Upright back of a welded lifting fork. Datum: centreline, floor, fork lowered.
- Carriage: two bars with M12 threads at ±105, heights 180 and 430, and 12 mm dowels at ±105, height 335. Ball washers go on both sides of the plate.
- Fork: two 15 mm blades, inner faces at ±124, from 92 to 455 high, and a deck with its top at 150, welded to the front.
- The truck's leg, 120 wide and 112 high, lies below; keep 25 mm for fingers.
- Cover: 337 mm wide inside, M4 screws from each side at 160, 310 and 455; its lid's underside is at 482.
- Junction box: M4 at 304 and 396 on the centreline.
- Cables pass back at +105, height 469.
- Load: 2,943 N, 592 mm in front, a million times.
- 150 a year.

The load's moment, 2,943 N × 0.592 m = 1,742 Nm, goes into seats 250 mm apart: 3.5 kN at each of the four screws. The plate is 12 mm S355, and the blades stand just outside the screws, so the force has a short way to go.

It is laser-cut and tapped before welding, and nothing is machined afterwards. Welding will therefore warp it a little. The M12 holes are 15 mm, so that the ball washers can tilt and settle. One dowel gets a 12.5 mm hole and the other a 17 mm slot, so the fork's heel can hang there while the screws are set. The dowels are smooth and at one height, so they don't keep the fork from tipping forward and sliding off: put a block under its tip until all four screws are in.

A notch 170 mm wide and 48 mm high keeps 25 mm from the leg. A second one at the top edge passes the cables. The side edges are tapped M4 for the cover. There is also a window of 144 x 95 mm.

CAD program (FreeCAD, mm):

```python
"""Heel plate. Nothing is cut once the fork is welded. It stands clear of the carriage bars on four ball washers, with four more under the screws' heads, so that its warp doesn't reach the guide blocks;
it hangs on the dowels, in a hole and a slot, with a block under the fork's tip, while the screws are set."""

import math
import FreeCAD as App
import Part
from FreeCAD import Vector

X, Y, Z = Vector(1, 0, 0), Vector(0, 1, 0), Vector(0, 0, 1)
SIDES = (-1, 1)
PITCH = {3: 0.5, 4: 0.7, 5: 0.8, 6: 1, 8: 1.25, 10: 1.5, 12: 1.75}  # ISO 261
CORE = {3: 2.5, 4: 3.3, 5: 4.2, 6: 5, 8: 6.8, 10: 8.5, 12: 10.2}
DECK = 12
MAST_X = 68
SEAT_X = MAST_X + 2
LEG_W = 120
RAIL_Y = 105
BLOCK_H = 40
BLOCK_Z = (180, 430)
BLOCK_X = SEAT_X - BLOCK_H
BAR_T = 40
BAR_Z = (140, 462)
BAR_X = BLOCK_X - BAR_T
FINGER = 25  # ISO 13854: the lowered fork stays so far from leg and foot
FORK_T = 5
FORK_TOP = 150
FORK_LOW = 92
BACKREST_W = 340
BACKREST_TOP = 488
HEEL_GAP, HEEL_HOLE, HEEL_DOWEL_D, HEEL_SLOT = 3, 15, 12, 17
HEEL_X = BAR_X - HEEL_GAP - DECK
HEEL_TOP = BACKREST_TOP - 6
FORK_CABLE_Z = BAR_Z[1] + 7
SHEET = 1.5


def tan(degrees):
    return math.tan(math.radians(degrees))


def outline(x, points):
    """A closed face at x through square corners (y, z) or (y, z, radius)."""
    at = [Vector(x, p[0], p[1]) for p in points]
    edges, turns = [], []
    for k, point in enumerate(points):
        size = point[2] if len(point) > 2 else 0
        come = (at[k] - at[k - 1]).normalize()
        go = (at[(k + 1) % len(at)] - at[k]).normalize()
        middle = at[k] + (go - come) * (size * (1 - math.sqrt(0.5)))
        turns.append((at[k] - come * size, middle, at[k] + go * size, size))
    for k, (start, middle, stop, size) in enumerate(turns):
        edges.append(Part.LineSegment(turns[k - 1][2], start).toShape())
        if size > 0:
            edges.append(Part.Arc(start, middle, stop).toShape())
    return Part.Face(Part.Wire(edges))


def oblong(x, a, b, radius=0):
    """A rectangle from a[0] to a[1] and from b[0] to b[1]."""
    return outline(x, [(a[0], b[0], radius), (a[1], b[0], radius), (a[1], b[1], radius), (a[0], b[1], radius)])


def slot(x, y, z, length, width):
    """A level slot with round ends."""
    r, c = width / 2, (length - width) / 2
    a, b = Vector(x, y - c, z - r), Vector(x, y + c, z - r)
    d, e = Vector(x, y + c, z + r), Vector(x, y - c, z + r)
    return Part.Face(Part.Wire([
        Part.LineSegment(a, b).toShape(),
        Part.Arc(b, Vector(x, y + c + r, z), d).toShape(),
        Part.LineSegment(d, e).toShape(),
        Part.Arc(e, Vector(x, y - c - r, z), a).toShape(),
    ]))


def drill(part, places, way, d, depth, point=False):
    """Holes that run from their places along way."""
    for place in places:
        part = part.cut(Part.makeCylinder(d / 2, depth, place, way))
        if point:
            part = part.cut(Part.makeCone(d / 2, 0, d / 2 / tan(118 / 2), place + way * depth, way))
    return part


def tap(part, places, way, d, depth):
    """A blind thread, drilled three pitches deeper."""
    part = drill(part, places, way, CORE[d], depth + 3 * PITCH[d], point=True)
    return drill(part, places, way, d, depth)


JUNCTION = Vector(HEEL_X, 0, 350)
HEEL_FACES = [Vector(HEEL_X, s * RAIL_Y, z) for s in SIDES for z in BLOCK_Z]
HEEL_DOWELS = [Vector(HEEL_X, s * RAIL_Y, 335) for s in SIDES]
BACKREST_SCREWS = {s: [Vector(HEEL_X + DECK / 2, s * BACKREST_W / 2, z) for z in (160, 310, 455)] for s in SIDES}
JUNCTION_SCREWS = [JUNCTION + Z * (s * 46) for s in SIDES]

half, notch, over = BACKREST_W / 2 - SHEET, LEG_W / 2 + FINGER, FORK_TOP - 2 * FORK_T
near, far = HEEL_DOWELS
heel = outline(HEEL_X, [(-half, HEEL_TOP), (-half, FORK_LOW, 5), (-notch, FORK_LOW, 5), (-notch, over, 10), (notch, over, 10),
                        (notch, FORK_LOW, 5), (half, FORK_LOW, 5), (half, HEEL_TOP), (RAIL_Y + 14, HEEL_TOP), (RAIL_Y + 14, FORK_CABLE_Z - 9, 6),
                        (RAIL_Y - 14, FORK_CABLE_Z - 9, 6), (RAIL_Y - 14, HEEL_TOP)]).extrude(X * DECK)
heel = heel.cut(oblong(HEEL_X, (-72, 72), (190, 285), 20).extrude(X * DECK))
heel = drill(heel, HEEL_FACES, X, HEEL_HOLE, DECK)
heel = drill(heel, [near], X, HEEL_DOWEL_D + 0.5, DECK)
heel = heel.cut(slot(HEEL_X, far.y, far.z, HEEL_SLOT, HEEL_DOWEL_D + 0.5).extrude(X * DECK))
heel = drill(heel, JUNCTION_SCREWS, X, 4, DECK)
for s in SIDES:
    heel = tap(heel, [place - Y * (s * SHEET) for place in BACKREST_SCREWS[s]], Y * -s, 4, 10)

result = heel.removeSplitter()
Part.show(result)
```
